This is the fixed axle of a wind turbine's generator: the casing turns round it, the stator sits on it, and the cable leaves through it.

Heights in mm from the mast joint:
- Base flange: bore 40 H7, from -2 to 56. An M35 × 1.5 nut, 11 high, clamps from below; an M10 set screw at 32 stops rotation.
- Bearings 40 × 80 × 23: the lower, 56 to 79, is clamped on the flange's neck; the upper, 118 to 141, must float 0.5. Both inner rings are slip fits with 1.1 corners.
- Stator carrier: bore 48 H7, 82 to 93.5, pressed on over a 0.5 shim and an 8 × 7 × 18 key in line with the set screw.
- Three leads enter at 103.5, opposite the key, through an 11 mm grommet; the 8.5 mm cable leaves below through an M16 × 1.5 gland.
- The turning crown closes the top at 142.

Loads: 19.7 kN sideways on the upper bearing, 18.1 kN back on the lower, and 200 N m on the stator.

The two bearing loads act 62 mm apart, so the spindle bends with about 1.22 kN m at the lower bearing. There it is 40 mm across with a 14.5 mm bore, which gives about 200 MPa. I use quenched and tempered 42CrMo4 bar, turned in two chuckings, with the seats ground between centres.

A 52 mm collar does two jobs: the nut pulls it down on the lower inner ring, and the stator's shim rests on its top. Above it the stator seat is ground to 48.054 to 48.070 mm for a press fit, with a 2 mm undercut so that the shim lies flat. The next length drops to 47 mm, so the carrier slides over it freely. Its shoulder ends 0.5 mm short of the upper bearing, which leaves that ring its float.

The bore is blind and stops just above the lead hole, so it doesn't weaken the upper seat. Fillets of 0.8 mm clear the bearings' corners. A flat takes the set screw.

The part in CadQuery (millimetres):

```python
"""Spindle. Z = 0 is the middle of the stator, 95 above the mast joint."""

import math
import cadquery as cq

DRILL_POINT = 118
BEARING_BORE = 40
BEARING_W = 23
UPPER_BEARING_Z, LOWER_BEARING_Z = 23, -39  # the survival gust loads them with 19.7 and 18.1 kN, of a static 32.5
LOWER_STOP = LOWER_BEARING_Z + BEARING_W
FLOAT = 0.5
SET_SCREW_Z = -63
SET_SCREW_ANGLE = -45
FLAT_R, FLAT_L = 18.5, 14
SLIP_FIT = 0.02  # g6, in the neck and both bearings
SPINDLE_BOTTOM, SPINDLE_TOP = -111, 45.5
SEAT_FILLET = 0.8  # under the bearings' corner of 1.1
CENTRE_D, CENTRE_ANGLE = 6, 60  # centre hole for grinding
NUT_M = 35
THREAD_TOP, RELIEF_D, RELIEF_W = -95, 32.7, 3  # DIN 76
COLLAR_D, COLLAR_TOP = 52, -13.5
STATOR_SEAT, STATOR_FIT, UPPER_SHOULDER_D = 48, 0.06, 47  # H7/t6
KEY_W = 8
KEY_H = 7
KEY_L = 18
KEY_SUNK = 4
KEY_ANGLE, KEY_GAP = SET_SCREW_ANGLE, 0.3  # in line with the flat, opposite the leads, and clear of the shim
UNDERCUT_D, UNDERCUT_W = 47.4, 2  # the grinding wheel's run-out, so that the shim lies flat
SHIM_T = 0.5
SPINDLE_BORE = 14.5
GLAND_M = 16
GLAND_TAP = 12
LEAD_Z, LEAD_HOLE, LEAD_ANGLE = 8.5, 11, 135
BORE_TOP = LEAD_Z + LEAD_HOLE / 2 + 1
TROUGH_Z = -1.5
CARRIER_Z = COLLAR_TOP + SHIM_T


def polar(r, angle, z=0):
    return cq.Vector(r * math.cos(math.radians(angle)), r * math.sin(math.radians(angle)), z)


def radial(r, angle, z):
    """A plane whose Z points away from the turbine's axis, with Y upward."""
    return cq.Plane(origin=polar(r, angle, z), xDir=polar(1, angle + 90), normal=polar(1, angle))


KEY_SEAT = radial(STATOR_SEAT / 2 - KEY_SUNK, KEY_ANGLE, CARRIER_Z + KEY_GAP + KEY_L / 2)


def drill_point(d, angle=DRILL_POINT):
    return d / 2 / math.tan(math.radians(angle / 2))


def half_section(*corners):
    """The half section of a turned piece, from corners (r, z); a third number rounds the corner, or chamfers it if negative."""
    points = [c[:2] for c in corners]
    section = cq.Sketch().polygon(points + points[:1])
    for r, z, size in (c for c in corners if len(c) == 3):
        section.reset().vertices(cq.selectors.NearestToPointSelector((r, z, 0)))
        if size > 0:
            section.fillet(size)
        else:
            section.chamfer(-size)
    return section.reset()


seat, stator_seat = (BEARING_BORE - SLIP_FIT) / 2, (STATOR_SEAT + STATOR_FIT) / 2
relief_top, shoulder = THREAD_TOP + RELIEF_W, UPPER_BEARING_Z - FLOAT
section = half_section(
    (GLAND_M / 2, SPINDLE_BOTTOM), (NUT_M / 2, SPINDLE_BOTTOM, -1.5), (NUT_M / 2, THREAD_TOP),
    (RELIEF_D / 2, THREAD_TOP), (RELIEF_D / 2, relief_top), (seat, relief_top, -1), (seat, LOWER_STOP, SEAT_FILLET),
    (COLLAR_D / 2, LOWER_STOP, -0.5), (COLLAR_D / 2, COLLAR_TOP), (UNDERCUT_D / 2, COLLAR_TOP),
    (UNDERCUT_D / 2, COLLAR_TOP + UNDERCUT_W), (stator_seat, COLLAR_TOP + UNDERCUT_W),
    (stator_seat, TROUGH_Z), (UPPER_SHOULDER_D / 2, TROUGH_Z + 1), (UPPER_SHOULDER_D / 2, shoulder, -0.3),
    (seat, shoulder, SEAT_FILLET), (seat, SPINDLE_TOP, -1), (CENTRE_D / 2, SPINDLE_TOP), (0, SPINDLE_TOP - drill_point(CENTRE_D, CENTRE_ANGLE)),
    (0, BORE_TOP + drill_point(SPINDLE_BORE)), (SPINDLE_BORE / 2, BORE_TOP), (SPINDLE_BORE / 2, SPINDLE_BOTTOM + GLAND_TAP),
    (GLAND_M / 2, SPINDLE_BOTTOM + GLAND_TAP))

# the leads' way in
lead_hole = cq.Workplane(radial(0, LEAD_ANGLE, LEAD_Z)).circle(LEAD_HOLE / 2).extrude(COLLAR_D)
# flat for the set screw
flat = cq.Workplane(radial(FLAT_R, SET_SCREW_ANGLE, SET_SCREW_Z)).rect(BEARING_BORE, FLAT_L).extrude(FLAT_L)
key = cq.Workplane(KEY_SEAT).slot2D(KEY_L, KEY_W, 90).extrude(KEY_H)  # DIN 6885 A

result = (
    cq.Workplane("XZ")
    .placeSketch(section)
    .revolve(360, (0, 0, 0), (0, 1, 0))
    .cut(lead_hole)
    .cut(flat)
    .cut(key)
)
```
